Four planet gears turn on 10 mm pins at 24 mm radius, at 0, 90, 180 and 270 degrees. The output carrier holds the pins' front ends; your part holds the rear ends. It turns with the carrier at 3 rpm, in grease.

The datum is the top of the carrier's four posts, rearward positive. The posts stand at 45 degrees, in the corners left by two crossed slots 27 mm wide in a 68 mm disc, and have M5 threads on a 54 mm circle. The planets end at -1.3 mm and the pins at 3.6 mm. A flat thrust washer, 31 mm in bore, runs from 3.9 mm. A sun gear 26.6 mm over its tips passes through the middle from behind. The boss of its carrier, 30 mm across, reaches forward to 4.0 mm. The ring gear round you has a 70 mm bore.

Each pin loads you with 1.6 kN sideways, 2.3 kN at peak, in either direction. That torque must reach the posts without relying on screws in shear. We build 2,000 a year.

The screws must not carry the torque, so it needs solid flanks. I give the plate four lands, 1.2 mm high and 26.9 mm wide, that drop between the posts. Gaps of 9 mm between them keep the posts' inner corners free. Each flank touches over about 11 × 1.2 mm. At peak, 4 × 2.34 kN at 24 mm radius is 225 Nm, which puts some 160 MPa on the flanks if all four lands share it.

The land flanks and pin holes are cut in one set-up, to ±0.02 mm. With the same on the posts, at least 0.01 mm of the 0.05 mm of room a side remains.

The plate is tempered 42CrMo4, 68 mm across and 5 mm thick over the lands, so it ends 0.1 mm short of the washer. A 28 mm bore passes the sun and leaves 5 mm of metal on both sides of each pin hole. A 1.5 mm chamfer at its rear leads the sun in. Countersunk M5 screws stay below the washer's face.

The model, in FreeCAD:

```python
"""Cheek plate. z points to the rear; z = 0 is the front face of the lands, 1.2 mm ahead of the posts' top."""

import FreeCAD as App
import Part
from FreeCAD import Vector

EDGE = 0.3
M5_CLEAR = 5.5
MODULE = 1
FOURTH_SUN, FOURTH_PLANET, FOURTH_COUNT, FOURTH_PIN = 24, 24, 4, 10
CARRIER_D = 68
CHEEK_T = 5
CHEEK_BORE = 28
POCKET_W = 27
POST_CIRCLE = 54
CHEEK_SINK_D = 11.4
LAND_PLAY = 0.1
LAND_W, LAND_H, LAND_GAP = POCKET_W - LAND_PLAY, 1.2, 9  # the cheek's lands fit between the posts and pass its torque to them
WASHER_BORE = 31  # the ring gear's tips centre the washer wherever the stages float; its bore clears the boss
Z_AXIS = Vector(0, 0, 1)


def orbit(sun, planet):
    """Radius of the planets' pins."""
    return MODULE * (sun + planet) / 2


def chamfered(corners):
    """A turned section as points on the XZ plane."""
    plain = [Vector(c[0] / 2, 0, c[1]) for c in corners]
    points = []
    for i, corner in enumerate(corners):
        here, neighbours = plain[i], (plain[i - 1], plain[(i + 1) % len(plain)])
        points += [here + (n - here).normalize() * corner[2] for n in neighbours] if len(corner) > 2 else [here]
    return points


def half_section(corners):
    points = chamfered(corners)
    return Part.Face(Part.makePolygon(points + points[:1]))


def bar(length, width, angle):
    """A centred bar, as high as the lands."""
    box = Part.makeBox(length, width, LAND_H, Vector(-length / 2, -width / 2, 0))
    return box.rotated(Vector(), Z_AXIS, angle)


def polar(shape, count, start_angle=0):
    return [shape.rotated(Vector(), Z_AXIS, start_angle + i * 360 / count) for i in range(count)]


CHEEK_MOUTH = (WASHER_BORE - CHEEK_BORE) / 2  # this chamfer leads the sun in, and clears the boss of its carrier
CHEEK_SECTION = [(CHEEK_BORE, 0, EDGE), (CARRIER_D, 0, EDGE), (CARRIER_D, CHEEK_T, EDGE), (CHEEK_BORE, CHEEK_T, CHEEK_MOUTH)]

# the seam lies in a gap between two lands
section = half_section(CHEEK_SECTION).rotated(Vector(), Z_AXIS, 45)
cheek = section.revolve(Vector(), Z_AXIS, 360)

relief = Part.makeCylinder(CARRIER_D / 2 + 1, LAND_H)
for angle in (0, 90):
    relief = relief.cut(bar(2 * CARRIER_D, LAND_W, angle))
relief = relief.multiFuse([bar(CARRIER_D, LAND_GAP, angle) for angle in (45, 135)]).removeSplitter()
cheek = cheek.cut(relief)

pin_hole = Part.makeCylinder(FOURTH_PIN / 2, CHEEK_T, Vector(orbit(FOURTH_SUN, FOURTH_PLANET), 0, 0))
for hole in polar(pin_hole, FOURTH_COUNT):
    cheek = cheek.cut(hole)

sink_depth = (CHEEK_SINK_D - M5_CLEAR) / 2  # 90 degree countersink
screw_hole = Part.makeCylinder(M5_CLEAR / 2, CHEEK_T, Vector(POST_CIRCLE / 2, 0, 0))
sink = Part.makeCone(M5_CLEAR / 2, CHEEK_SINK_D / 2, sink_depth, Vector(POST_CIRCLE / 2, 0, CHEEK_T - sink_depth))
for hole in polar(screw_hole, FOURTH_COUNT, 45) + polar(sink, FOURTH_COUNT, 45):
    cheek = cheek.cut(hole)

result = cheek.removeSplitter()
Part.show(result)
```
